A conveyor bed runs out through the end of a machine frame and overhangs. It needs a support on each side where it crosses the end rail; this one is for the left side, seen from outside. Take the rail's outer face and top edge as datum. The rail is 80 mm high, with 8 mm slots for M6 nuts 20 and 60 mm below its top. The bed's side stands square to the rail and has a similar slot 32.5 mm above the rail's top, running outward. The next screw in that slot is 160 mm out. It holds a guard, whose side lies on the bed from 119 mm out; nearer the rail the guard's lower edge is 19 mm above the slot. The support carries 300 N down from the bed. Dry packaging hall, next to open product. We use 48 a year.

Two faces at right angles, each with a slot, make this an angle piece: one blank of 2.28 mm stainless sheet, laser-cut and bent once. Stainless needs no paint beside the product.

The flange lies on the rail and stops 2 mm below its top. It has two 6.6 mm holes, 40 mm apart, for the rail's slots. The web lies flat on the bed's side and rises to the bed's slot, where two holes 40 and 95 mm out hold the bed in line. It ends at 115 mm, 4 mm short of the guard's side, and its top is 16 mm above the slot, 3 mm under the guard's edge.

The web is 128 mm high just outside the bend and tapers to 36 mm at 55 mm out, as the moment falls. Beside the bend it is 78 mm high: 300 N at about 58 mm gives 17.5 N m and 8 MPa. Where the taper ends, half the load on the outer screw gives 150 x 40 = 6 N m and 12 MPa.

The flange works much harder, as its screws sit to one side of the web. 300 N at 67.5 mm gives 20 N m about the flange's lower edge, and so 340 N on the upper screw, 60 mm above it. From the web to the edge of that screw's head is 14 mm: 340 x 14 = 4.8 N m on some 38 mm of sheet, or 145 MPa. With all the load on the web's outer screw it would be about 200 MPa, just under the 210 MPa at which 304 stainless yields. The flange holds, but has little to spare for more load.

The part in CadQuery (millimetres):

```python
"""Left gusset. x runs outward from the rail's outer face, y upward from the bed's slot, 32.5 mm above the rail's top, and z away from the bed's side."""

import cadquery as cq

CLEAR = {3: 3.4, 4: 4.5, 5: 5.5, 6: 6.6, 8: 9, 10: 11}  # ISO 273 medium
MEDIUM = 2.28
BEND_R = 4
CELL = 40  # grid of the profile
POST = 2 * CELL
DECK = 870
UNDER_DECK = DECK - POST
BELT_TOP = 920
BELT_THICK = 1.5
ROLLER_D = 32
ROLLER_Z = BELT_TOP - BELT_THICK - ROLLER_D / 2
GUSSET_HOLES, GUSSET_LONG = (40, 95), 115

GUSSET_RAIL_HOLES = [DECK - ROLLER_Z - CELL / 2 - k * CELL for k in (0, 1)]
GUSSET_FLANGE_HOLE = 20

low, deck = UNDER_DECK - ROLLER_Z, DECK - ROLLER_Z
bend = BEND_R + MEDIUM
web = [(bend, low), (22, low), (55, -20), (GUSSET_LONG, -20), (GUSSET_LONG, 16), (12, 16), (12, deck - 2), (bend, deck - 2)]

flange = (
    cq.Workplane("XZ", origin=(0, deck - 2, 0))
    .moveTo(0, 34)
    .lineTo(0, bend)
    .tangentArcPoint((bend, 0), relative=False)
    .lineTo(10, 0)
    .lineTo(10, MEDIUM)
    .lineTo(bend, MEDIUM)
    .tangentArcPoint((MEDIUM, bend), relative=False)
    .lineTo(MEDIUM, 34)
    .close()
    .extrude(deck - 2 - low)
)
web_holes = cq.Workplane("XY").pushPoints([(x, 0) for x in GUSSET_HOLES]).circle(CLEAR[6] / 2).extrude(MEDIUM)
rail_holes = (
    cq.Workplane("YZ")
    .pushPoints([(y, GUSSET_FLANGE_HOLE) for y in GUSSET_RAIL_HOLES])
    .circle(CLEAR[6] / 2)
    .extrude(MEDIUM)
)

result = (
    cq.Workplane("XY")
    .polyline(web)
    .close()
    .extrude(MEDIUM)
    .union(flange)
    .cut(web_holes)
    .cut(rail_holes)
)
```
